A robot arm's cast elbow has a 56 mm service opening in a flat end face, a rounded square 104 mm across. Design the cover for it, which also frames a stick-on panel, a rounded square 74 mm across and 2 mm thick. Four M3 threads, 6 mm deep, lie 35 mm from the face's centre on its diagonals; their screws must not show. The arm swings close to people and machines, so the cover should stand out no more than 12 mm and have no sharp edge. Demand is 120 a year over several years.

The panel can hide the screws, so they go under it: four countersunk M3 in the floor of a recess, and the panel sticks over them and peels off for service.

- The cover is 10 mm high. Its outline starts 0.5 mm inside the casting's edge and curves inward to the top, so a slight mismatch does not show and nothing catches.
- The recess is 4.5 mm deep with 0.3 mm round the panel at its floor; its sloping wall opens this to 1 mm at the panel's face. The panel's face ends 2.5 mm below the rim, which guards it from scrapes. The recess's mouth lies at the very top of the cover, where a bare corner of about 110 degrees would miss the need for no sharp edge, so it has a radius of 1 mm all round.
- The underside is cored to a wall of about 2.4 mm, so the moulding does not sink. A boss of 8.5 mm at each screw carries the clamping force straight to the casting.

PC-ABS suits the knocks. All faces draw in one direction, so a plain two-part mould without slides is enough, which keeps its cost bearable at 120 a year.

The part in build123d (millimetres):

```python
"""Elbow cover."""

import math
from dataclasses import dataclass, replace
from types import SimpleNamespace as Sizes
from build123d import *

CLEAR = {2.5: 2.9, 3: 3.4, 4: 4.5, 5: 5.5, 6: 6.6, 8: 9}
SUNK_HEAD = 2.24  # ISO 10642, in diameters
POINT = 0.3  # height of a 118 degree drill's point, in diameters
SUNK = 0.3
CAP_WALL = 2.4
ELBOW = Sizes(out=60, branch=76, end=108, half=52, full=3.2, wall=4.5, web=6, window=56, screw_r=35)
ELBOW_COVER = Sizes(h=10, panel=37, recess=4.5, panel_t=2, boss=8.5, mouth_r=1)
UP = (0, 0, 1)


def sin(angle):
    return math.sin(math.radians(angle))


def cos(angle):
    return math.cos(math.radians(angle))


def at(x, y, z, way=UP, x_dir=None):
    return (Plane((x, y, z), x_dir=x_dir, z_dir=way) if x_dir else Plane((x, y, z), z_dir=way)).location


def circle_of(r, count, z=0, start=0, way=UP):
    return [at(r * cos(a), r * sin(a), z, way, (1, 0, 0)) for a in (start + 360 * k / count for k in range(count))]


def half_section(profile):
    return Face(Wire.make_polygon([(d / 2, 0, z) for d, z in profile]))


@dataclass(frozen=True)
class Bore:
    """A drilled hole; the z of its place points out of the metal."""
    place: Location
    d: float
    depth: float
    through: bool = False
    tap: float = 0
    tap_depth: float = 0
    sink: float = 0
    counter: float = 0
    counter_depth: float = 0
    ream: bool = False
    pitch: float = 0


def drilled(places, d, depth):
    return [Bore(p, d, depth, True) for p in places]


def cleared(places, m, depth):
    return drilled(places, CLEAR[m], depth)


def countersunk(places, m, depth, below=0.0):
    return [replace(h, sink=SUNK_HEAD * m + 2 * below) for h in cleared(places, m, depth)]


def drill(holes):
    cutters = []
    for h in holes:
        end = -h.depth - 0.3 * h.through
        if h.sink:
            mouth = [(h.sink, 0.3), (h.sink, 0), (h.d, (h.d - h.sink) / 2)]
        elif h.counter:
            mouth = [(h.counter, 0.3), (h.counter, -h.counter_depth), (h.d, -h.counter_depth)]
        elif h.tap and not h.through:
            mouth = [(h.tap, 0.3), (h.tap, -h.tap_depth), (h.d, -h.tap_depth)]
        else:
            mouth = [(h.tap or h.d, 0.3)]
        foot = [(mouth[-1][0], end), (0, end if h.through else end - POINT * h.d)]
        cutters.append(h.place * Solid.revolve(half_section([(0, 0.3), *mouth, *foot]), 360, Axis.Z))
    if cutters:
        add(cutters, mode=Mode.SUBTRACT)


def squircle(half, full, z):
    points = [Vector(cos(a), sin(a)) * half * (abs(cos(a)) ** full + abs(sin(a)) ** full) ** (-1 / full) + Vector(0, 0, z) for a in range(180, 540, 10)]
    return Wire([Edge.make_spline(points, periodic=True, parameters=list(range(37)))])


def elbow_screws(z):
    return circle_of(ELBOW.screw_r, 4, z, 45)


def elbow_cover_skin():
    """A rounded frame about the panel's recess."""
    c = ELBOW_COVER
    floor = c.h - c.recess
    with BuildPart() as skin:
        add(Solid.make_loft([squircle(ELBOW.half - 0.5 - 7 * (cos(2) - cos(a)), ELBOW.full, c.h * (sin(a) - sin(2)) / (sin(75) - sin(2))) for a in (2, 20, 40, 60, 75)]))
        add(Solid.make_loft([squircle(c.panel + 0.3, ELBOW.full + 0.8, floor), squircle(c.panel + 2.3, ELBOW.full + 0.8, c.h + 1)], ruled=True), mode=Mode.SUBTRACT)
        fillet(skin.faces().sort_by(Axis.Z)[-1].inner_wires()[0].edges(), c.mouth_r)  # no sharp edge at the recess's mouth
        drill(countersunk(elbow_screws(floor), 3, floor, SUNK))
    return skin.part


def elbow_cover_room():
    """Cores the cover out to an even wall, and leaves a boss at each screw"""
    c, half = ELBOW_COVER, ELBOW.half - 0.5 - CAP_WALL
    under, top = c.h - c.recess - CAP_WALL, c.h - CAP_WALL
    with BuildPart() as room:
        add(Solid.make_loft([squircle(half - inset, ELBOW.full, z) for inset, z in ((0, 0), (0.8, top / 2), (3, top))]))
        add(Solid.make_loft([squircle(c.panel + CAP_WALL - 0.4, ELBOW.full + 0.8, under), squircle(c.panel + CAP_WALL + 2, ELBOW.full + 0.8, c.h)], ruled=True), mode=Mode.SUBTRACT)
        fillet(room.faces().filter_by(GeomType.PLANE).sort_by(Axis.Z)[-1].edges(), CAP_WALL / 2)
        with Locations(*elbow_screws(under / 2)):
            Cone(c.boss / 2, c.boss / 2 + 0.2, under, mode=Mode.SUBTRACT)
    return room.part


with BuildPart() as cover:
    add(elbow_cover_skin())
    add(elbow_cover_room(), mode=Mode.SUBTRACT)

result = cover.part
```
